Design the part that carries an 8 mm spray hose along the underside of a drone's 30 mm round aluminium arm, parallel to it and close against it. Supports are about 300 mm apart, so each holds some 15 g of filled hose, in rotor wash and hard landings. It must go on and come off by hand, anywhere along a plain tube, without marking or drilling it. On each arm one of them also stops a loose collar, bored 30.5 mm, that slides along the tube. Pesticide, sun and daily washing are normal, and 5,000 are needed a year.

With no holes allowed in the tube, the clip has to hold by its own spring. Glass-filled nylon is stiff enough to grip in a thin section, and the shape moulds in a plain two-part tool.

One open ring grips the tube and a smaller one below holds the hose, its centre 20 mm under the large ring's, and 20.7 mm under the tube's once the ring is sprung on. The large ring is bored 28.6 mm for the 30 mm tube, so it stays tight. Its mouth is 22.9 mm wide and has to spread about 7 mm to snap on. The hose's eye is bored 8 mm, with a 6.4 mm mouth facing down, so the hose presses in after the clip is on the arm.

Both rings are 1.6 mm thick. That stands proud enough of the tube to stop the collar. The clip is 18 mm long, with 0.6 degrees of draft each way from the middle.

The part in OpenSCAD (millimetres):

```openscad
// Hose clip. A ring that is sprung onto the arm, and under it an eye for the hose. The arm's axis is z, and y is up.

$fn = 192;

TUBE_D = 30;
HOSE_D = 8;
HOSE_CLIP_W = 18;
HOSE_CLIP_T = 1.6;
HOSE_CLIP_TIGHT = 0.7;
HOSE_DROP = TUBE_D / 2 + 1 + HOSE_D / 2;
DRAFT = 0.6;
eps = 0.01;

grip = TUBE_D / 2 - HOSE_CLIP_TIGHT;
eye = HOSE_D / 2;
half_w = HOSE_CLIP_W / 2;

// How far a drafted wall has moved at height z.
function draft(z) = z * tan(DRAFT);

// A disc that narrows as it rises.
module disc(r) {
    cylinder(h = half_w, r1 = r, r2 = r - draft(half_w));
}

// The bore of a ring and its mouth towards +y, which widen as they rise.
module opening(r) {
    low = -draft(eps);
    high = draft(half_w + eps);
    mouth = 0.8 * r;
    translate([0, 0, -eps]) {
        cylinder(h = half_w + 2 * eps, r1 = r + low, r2 = r + high);
        linear_extrude(height = half_w + 2 * eps,
                       scale = [(mouth + high) / (mouth + low), 1])
            translate([-(mouth + low), 0])
                square([2 * (mouth + low), 2 * r]);
    }
}

// The neck between the discs. Its sides are the corners where the two
// outer circles cross, and the draft rounds these corners as it rises.
module neck() {
    r1 = grip + HOSE_CLIP_T;
    r2 = eye + HOSE_CLIP_T;
    drop = (r1 * r1 - r2 * r2 + HOSE_DROP * HOSE_DROP) / (2 * HOSE_DROP);
    x = sqrt(r1 * r1 - drop * drop);
    difference() {
        linear_extrude(height = half_w)
            polygon([[0, 0], [-x, -drop], [0, -HOSE_DROP], [x, -drop]]);
        for (side = [-1, 1])
            translate([side * x, -drop, 0])
                cylinder(h = half_w + eps, r1 = 0, r2 = draft(half_w + eps));
    }
}

module half_clip() {
    difference() {
        union() {
            disc(grip + HOSE_CLIP_T);
            translate([0, -HOSE_DROP, 0]) disc(eye + HOSE_CLIP_T);
            neck();
        }
        opening(grip);
        translate([0, -HOSE_DROP, 0]) mirror([0, 1, 0]) opening(eye);
    }
}

union() {
    half_clip();
    mirror([0, 0, 1]) half_clip();
}
```
